We need a block that passes two oil lines from the foot of a swivel spindle to two hoses, in the frame of a hydraulic grapple. It turns with the spindle.

Datum is the spindle's axis and its flat lower face. Two ducts open there, 12 mm to each side along y. Two M10 threads lie 24 mm to each side along x, with 20 mm of screw to engage. Each joint is sealed by an O-ring 15x2.5. The hose adapters are M18x1.5 with a 12 mm stud and must leave along +y and −y.

A cylinder barrel swings underneath and comes to 33 mm below the spindle's face; nothing may hang lower. Pressure is 300 bar and flow 40 l/min in each line. The place is greasy and damp. Quantity: 150 a year.

Two right-angle turns in 33 mm of height suit a solid block with crossing drillings. It is milled from S355 bar, 70 × 70 × 30 mm, and zinc plated against the damp. That leaves 3 mm to the barrel.

Each duct comes down 10 mm wide and meets a horizontal M18x1.5 port at mid height. The port bores stop 7 mm short of the centre, so 14 mm of steel separates them. The two lines come closest at the O-ring seats, where a rib 4 mm thick and 2 mm high is left; 300 bar on one side bends it with only 23 MPa.

The O-ring seats are 20 mm across and 2 mm deep, which squeezes the 2.5 mm cord by a fifth. At 300 bar each seat pushes with 314 mm² × 30 MPa = 9.4 kN, well within what two M10 screws clamp. The screw heads sit in 10 mm counterbores, flush with the underside, because the barrel passes just there.

The model, in build123d:

```python
"""Connection block. z = 0 is its underside; the spindle's lower face lies on its top, at z = 30."""

from build123d import *

OIL_D = 10
TOP_UNDER, TOP_T = 227, 18  # the frame's top plate: height of its underside, and thickness where it is faced for the slewing ring
FRAME_TOP = TOP_UNDER + TOP_T
FLOOR_TOP = FRAME_TOP - 1
FLOOR_T = 6
SPINDLE_FOOT = FLOOR_TOP - FLOOR_T - 1
DUCT_Y = 12
SPINDLE_SCREW_X = 24
FACE_SEAL_SEAT = (20, 2)
BLOCK_SIDE, BLOCK_HIGH = 70, 30
BLOCK_FOOT = SPINDLE_FOOT - BLOCK_HIGH
BLOCK_PORT = SPINDLE_FOOT - BLOCK_HIGH / 2
GRIP_STUD = 18


def facing(point, outward):
    return Plane(origin=point, z_dir=outward)


port = BLOCK_PORT - BLOCK_FOOT
with BuildPart() as block:
    with BuildSketch():
        RectangleRounded(BLOCK_SIDE, BLOCK_SIDE, 5)
    extrude(amount=BLOCK_HIGH)
    with Locations(facing((0, 0, 0), (0, 0, -1))), GridLocations(2 * SPINDLE_SCREW_X, 0, 2, 1):
        CounterBoreHole(11 / 2, 18 / 2, 10)
    with Locations((0, 0, BLOCK_HIGH)), GridLocations(0, 2 * DUCT_Y, 1, 2):
        CounterBoreHole(OIL_D / 2, FACE_SEAL_SEAT[0] / 2, FACE_SEAL_SEAT[1], BLOCK_HIGH - port)
    with Locations(*(facing((0, side * BLOCK_SIDE / 2, port), (0, side, 0)) for side in (1, -1))):
        Hole(GRIP_STUD / 2, 15)
        Hole((GRIP_STUD - 1.5) / 2, BLOCK_SIDE / 2 - DUCT_Y + 5)

result = block.part
```
